Design the button that a child presses to switch a small toy quadcopter on and off. It sits on the stem of a latching switch and comes out through the canopy. It must not fall out when the craft tumbles, yet it is put on by hand before the canopy closes.

Take the end of the released stem as zero, heights upward. The stem is round, 3 mm, and free for 6 mm down to the switch's body. It travels 1.5 mm down at 2 N and stays 1.0 mm down when on. The canopy's outer face is at about -0.75 and its inner face at about -1.75 over the stem, falling away to the sides and the tail: the inner face is down to about -2.4 at 3.5 mm to either side of the stem, and to about -2.7 at 3 mm to the side and 3 mm to the rear. Its hole is 5.4 mm square with corners of 1.2 mm radius, centred on the stem. The key should still stand proud when fully pressed. Make 100,000 a year.

Travel fixes the height. The top stands 1 mm above the stem's end, so it is about 1.75 mm proud when released, 0.75 when on and 0.25 when fully pressed. The foot is 4 mm below the stem's end, which leaves 0.5 mm to the switch's body at the bottom of the stroke.

The shaft of the key is 5.1 mm square and tapers by 1°, so it has at least 0.15 mm of play on each side of the hole. Below the canopy a 7 mm square flange, 1.2 thick, can't pass that hole and keeps the key in. Its top is at -2.8, about 0.1 mm clear of the canopy where that is lowest.

Because the canopy holds it captive, the grip on the stem can be light: three narrow lands, each crushed by 0.03 mm, with a wide lead-in so that a child finds the stem. The roof over the stem is 1 mm thick. It is moulded in ABS and parted under the flange, where the gate mark is hidden. The top edge is rounded to 0.4 mm for the finger.

The part in CadQuery (millimetres):

```python
"""Power key. Its z = 0 is the foot, 4 mm below the end of the released stem."""

import math
import cadquery as cq

WALL = 1.0
CRUSH = 0.045  # how far each land of a press fit is crushed, unless told otherwise
CAP_CRUSH = 0.03  # less in this key, which the canopy also holds captive
STEM_D = 3
KEY_W = 5
KEY_FLANGE_W = 7
KEY_FLANGE_H = 1.2
KEY_H = 5


def gripping_bore(d, z0, z1, lead_in=0.3, land=0.4, crush=CRUSH):
    """A bore from its mouth at z0 to z1 for a pin of diameter d: it has play all round but for three narrow lands, which the pin crushes."""
    way, free = math.copysign(1, z1 - z0), d / 2 + 0.04
    mouth = cq.Workplane("XY", origin=(0, 0, z0))
    lands = mouth.polarArray(d / 2, 15, 360, 3).rect(d / 2, land).extrude(z1 - z0)
    core = mouth.circle(d / 2 - crush).extrude(z1 - z0)
    funnel = (
        cq.Workplane("XZ")
        .polyline([
            (0, z0 - way * 0.1),
            (free + lead_in, z0 - way * 0.1),
            (d / 2 - 0.1, z0 + way * (lead_in + 0.1)),
            (0, z0 + way * (lead_in + 0.1)),
        ])
        .close()
        .revolve(360, (0, 0, 0), (0, 1, 0))
    )
    return mouth.circle(free).extrude(z1 - z0).cut(lands).union(core).union(funnel)


def pad(width, length, radius, z0, z1, draft=1.0):
    """A block with round corners, of that size at z0, that narrows by its draft toward z1."""
    less = abs(z1 - z0) * math.tan(math.radians(draft))
    sections = [
        cq.Sketch()
        .rect(width - 2 * inset, length - 2 * inset)
        .vertices()
        .fillet(radius - inset)
        .moved(cq.Location((0, 0, z)))
        for z, inset in ((z0, 0), (z1, less))
    ]
    return cq.Workplane("XY").placeSketch(*sections).loft(ruled=True)


key = (
    pad(KEY_FLANGE_W, KEY_FLANGE_W, 1.4, 0, KEY_FLANGE_H)
    .union(pad(KEY_W + 0.1, KEY_W + 0.1, 1.05, KEY_FLANGE_H, KEY_H))
    .faces(">Z")
    .edges()
    .fillet(0.4)
    .cut(gripping_bore(STEM_D, 0, KEY_H - WALL, lead_in=0.7, crush=CAP_CRUSH))
)

result = key
```
